This part sits on the shaft of a small toy motor and drives a crown gear whose axis crosses the shaft at a right angle. All distances are from the motor's face. The shaft is 2 mm thick and 9 mm long, with straight knurls standing 0.05 mm high between 3.6 and 8.6 mm; a bearing boss takes up the first 1.6 mm. The crown gear's axis lies at 13.5 mm. It has 26 teeth of module 0.5, which cross the shaft's line between 6.3 and 7.2 mm; their roots are 3.05 mm and their tips 1.95 mm from the shaft's axis. The gear should turn once for 2.89 turns of the motor. The motor runs at up to 5,900 rpm and stalls at 1.7 mN m. The drive is greased and must be quiet. Yearly need: 100,000.

A ratio of 2.89 against 26 teeth means 9 teeth. At module 0.5 that is a very small gear: cut normally, its root would leave 0.64 mm round the bore. I shift the profile outward by 0.3 of the module, which gives 0.79 mm and less undercut. The tips are then shortened by 0.05 mm, to 5.7 mm across, because at full height they would be only 0.06 mm wide; now they are 0.15 mm.

Acetal suits the speed and the grease, and injection moulding forms teeth and bore at once. The load is small: 1.7/2.25 = 0.8 N on the teeth at stall.

The bore is 1.98 mm, so the knurls, 2.1 mm over their ridges, cut into it and carry the torque. Both ends have a lead-in. The width of 4.6 mm covers most of the knurl and reaches well past the crown's teeth on both sides, so the exact pressing depth doesn't matter.

The model, in CadQuery:

```python
"""Motor pinion. z = 0 is its end away from the motor, 8.6 mm from the motor's face; z rises toward the motor."""

import math
import cadquery as cq

SHAFT = 2  # steel shafts and pins
LEAD_IN = 0.3
MODULE, SHIFT, BACKLASH = 0.5, 0.3, 0.08
MOTOR_TEETH = 9
MOTOR_PINION_W = 4.6
MOTOR_PINION_BORE = SHAFT - 0.02  # the shaft's knurl cuts into it


def bore(d, length, mouth, far):
    """A hole with a lead-in at its mouth; "far" is the chamfer at the other end."""
    r = d / 2
    profile = [
        (0, -0.2),
        (r + mouth + 0.2, -0.2),
        (r, mouth),
        (r, length - far),
        (r + far + 0.2, length + 0.2),
        (0, length + 0.2),
    ]
    return cq.Workplane("XZ").polyline(profile).close().revolve(360, (0, 0), (0, 1))


def teeth(count, shift, width):
    """Involute teeth of 20 degrees, with radial flanks below the base circle."""
    pitch, slope = MODULE * count / 2, math.radians(20)
    base = pitch * math.cos(slope)
    tip = pitch + MODULE * (1 + shift - (count < 12) * 0.1)
    root = pitch - MODULE * (1.25 - shift)
    middle = (base + tip) / 2

    def involute(r):
        t = math.acos(min(base / r, 1))
        return math.tan(t) - t

    def half(r):
        thickness = MODULE * (math.pi / 2 + 2 * shift * math.tan(slope)) - BACKLASH
        return thickness / 2 / pitch + involute(pitch) - involute(r)

    def at(r, s, k):
        t = k * math.tau / count + s * half(r)
        return r * math.cos(t), r * math.sin(t)

    outline = cq.Workplane("XY").moveTo(*at(root, -1, 0))
    for k in range(count):
        outline = (
            outline.lineTo(*at(base, -1, k))
            .threePointArc(at(middle, -1, k), at(tip, -1, k))
            .lineTo(*at(tip, 1, k))
            .threePointArc(at(middle, 1, k), at(base, 1, k))
            .lineTo(*at(root, 1, k))
        )
        if k < count - 1:
            outline = outline.lineTo(*at(root, -1, k + 1))
    return outline.close().extrude(width)


result = teeth(MOTOR_TEETH, SHIFT, MOTOR_PINION_W).cut(
    bore(MOTOR_PINION_BORE, MOTOR_PINION_W, LEAD_IN, far=0.2)
)
```
